A front caster of a delivery robot stands inboard of the rocker that carries it. This arm joins the two. Datum: the robot's centre, x forward, left side shown, in mm.

- Caster below: 60 mm square plate, four M5 screws on a 46 mm square about (140, 62).
- Rocker above: 22 wide, centred on y = 121, flat from x = 108.5 to 147. M6 screws come down through it at x = 118 and 138.
- Load: 370 N up through the caster, whose wheel can touch the floor 18 away from the swivel.
- A 20 mm rubber stop at (124, 121) meets the arm's underside with up to 1.8 kN.
- Keep to x above 106 and y above 25, clear of the pivot block and a post.
- The right side needs the mirror image. 1,200 a year in all.

Both joints lie on flat faces at one level, so the arm can be a plain plate. It is laser cut from 8 mm S355, tapped and zinc plated. All holes go right through, so the same piece turned over serves the right side.

The arm bends most at the rocker's inner face, y = 110. The lever is 48 mm to the swivel plus 18 mm of trail. There the plate is 51.5 mm wide, but the rocker ends at x = 147 and backs only 38 mm of it. On that width alone, 370 N × 66 mm over 405 mm³ gives 60 MPa, about a sixth of the steel's 355 MPa yield. The thickness also gives the M6 screws eight turns of thread, with no nuts below, where the caster and the stop need the room.

The outline leaves 1 mm round the caster's plate, and a slanted front edge runs from there to the rocker. The stop lands under the rocker itself, so its blow goes straight up and does not bend the arm.

The part in CadQuery (millimetres):

```python
"""Caster arm. Reaches in from the rocker's nose to the front caster; it is turned over for the right side."""

import cadquery as cq

ROCKER_Y = 121
ROCKER_W = 22
NOSE_X = 147
FRONT_CASTER = (140, 62)
CASTER_PLATE = 60
CASTER_HOLES = 46
ARM_X, ARM_T, ARM_SCREWS = 109, 8, (118, 138)

(x, y), half = FRONT_CASTER, CASTER_PLATE / 2 + 1
outer = ROCKER_Y + ROCKER_W / 2

arm = (
    cq.Workplane("XY")
    .polyline([(ARM_X, outer), (ARM_X, y - half), (x + half, y - half), (x + half, y + half), (NOSE_X, outer)])
    .close()
    .extrude(ARM_T)
    .edges("|Z")
    .fillet(5)
    .faces(">Z")
    .workplane(origin=(x, y, ARM_T))
    .rarray(CASTER_HOLES, CASTER_HOLES, 2, 2)
    .hole(5)
    .faces(">Z")
    .workplane(origin=(0, ROCKER_Y, ARM_T))
    .pushPoints([(screw_x, 0) for screw_x in ARM_SCREWS])
    .hole(6)
)

result = arm
```
